Guide rollers of a climbing plastering head run on the front and rear faces of this upright, with 80.6 mm between them, and a pinion climbs two racks on its inner side, each taking up 885.9 mm and placed end to end. Each rack has five M5 screws, the outer ones 43 mm from its ends and the others evenly between, on a line 32 mm in front of the upright's axis; plugs of 34.8 x 74.8 mm, their corners cut back to leave only 19 mm of width over the outer 9.3 mm at the front and 10.5 mm at the rear, enter both ends and take M6 countersunk screws from behind, 30 and 100 mm from each end. In a mast 4.2 m high it bears 2.3 kN endways and 300 N of push from the wall at mid-height, with wet mortar on its faces; 300 a year.

The rollers ask for a depth of 80 mm, and the plugs for an inside over 34.8 x 74.8. Tube of 40 x 80 x 2 leaves about 0.6 mm round the plug for its own tolerance.

The push makes 300 N × 4.2 m / 4 = 315 N m, about 35 MPa at a rack-screw hole, and a bow of about 6 mm. Stainless steel keeps that stiffness without a coating, which rollers and grit would wear through. Endways, a post 4.2 m high buckles only at about 14 kN.

The post is as long as two racks, 1772 mm, so the tooth pitch runs on across its joints. Ten 7 mm holes in the inner wall take flush M5 rivet nuts. These stand up to 8 mm inside the wall, in the 8.5 mm that the plugs' cut corners leave.

The four rear holes are 9.7 mm, countersunk to 13.4 mm. The screw heads bear on the tube's wall and stay flush under the rollers. The tube is sawn, drilled in a jig, brushed at its ends and passivated.

The model, in FreeCAD:

```python
"""Left upper post."""

from math import ceil, pi
import FreeCAD as App
import Part
from FreeCAD import Vector

POST_Y = 200
POST_W = 40
POST_D = 80
POST_WALL = 2
MODULE = 2
PITCH = pi * MODULE
RACK_TEETH = 141
RACK_TIP = 155
RACK_SCREW_Y = 13
RACK_SCREW_END = 43
RACK_SCREW_PITCH = 200
JOINT_SCREWS = (30, 100)
JOINT_HOLE = 9.7
JOINT_COUNTERSINK = 13.44
RIVET_NUTS, RIVET_NUT_SINK = {5: (7, 10), 8: (11, 14)}, 0.5  # thread: hole and length; the heads lie flush
EDGE_BREAK = 0.3
X, Y = Vector(1, 0, 0), Vector(0, 1, 0)


def rack_screws(teeth):
    span = teeth * PITCH - 2 * RACK_SCREW_END
    gaps = ceil(span / RACK_SCREW_PITCH)
    return [RACK_SCREW_END + span * k / gaps for k in range(gaps + 1)]


def rounded_bar(w, h, length, r):
    bar = Part.makeBox(w, h, length, Vector(-w / 2, -h / 2, 0))
    return bar.makeFillet(r, [e for e in bar.Edges if e.BoundBox.ZLength > length / 2])


def countersunk(d, head, depth, points, inward):
    sink = (head - d) / 2
    tools = []
    for point in points:
        cone = Part.makeCone(head / 2, d / 2, sink, point, inward)
        hole = Part.makeCylinder(d / 2, depth - sink, point + inward * sink, inward)
        tools.append(cone.fuse(hole))
    return tools


def rivet_nut_holes(d, points, inward):
    return countersunk(RIVET_NUTS[d][0], RIVET_NUTS[d][0] + 2 * RIVET_NUT_SINK, 4, points, inward)


def post(teeth, racks=1):
    """A right-hand post, with the rack screws in its inner wall and the joint screws in its rear wall."""
    length = racks * teeth * PITCH
    screws = [Vector(-POST_W / 2, RACK_TIP + RACK_SCREW_Y - POST_Y, k * teeth * PITCH + z) for k in range(racks) for z in rack_screws(teeth)]
    joints = [Vector(0, POST_D / 2, z) for z in (*JOINT_SCREWS, *(length - z for z in JOINT_SCREWS))]
    outside = rounded_bar(POST_W, POST_D, length, 2 * POST_WALL)
    inside = rounded_bar(POST_W - 2 * POST_WALL, POST_D - 2 * POST_WALL, length, POST_WALL)
    tube = outside.cut(inside).Solids[0]
    tube = tube.makeChamfer(EDGE_BREAK, [e for e in tube.Edges if e.BoundBox.ZLength < 1])
    holes = rivet_nut_holes(5, screws, X) + countersunk(JOINT_HOLE, JOINT_COUNTERSINK, 4, joints, -Y)
    return tube.cut(holes)


result = post(RACK_TEETH, 2).mirror(Vector(0, 0, 0), X)
Part.show(result)
```
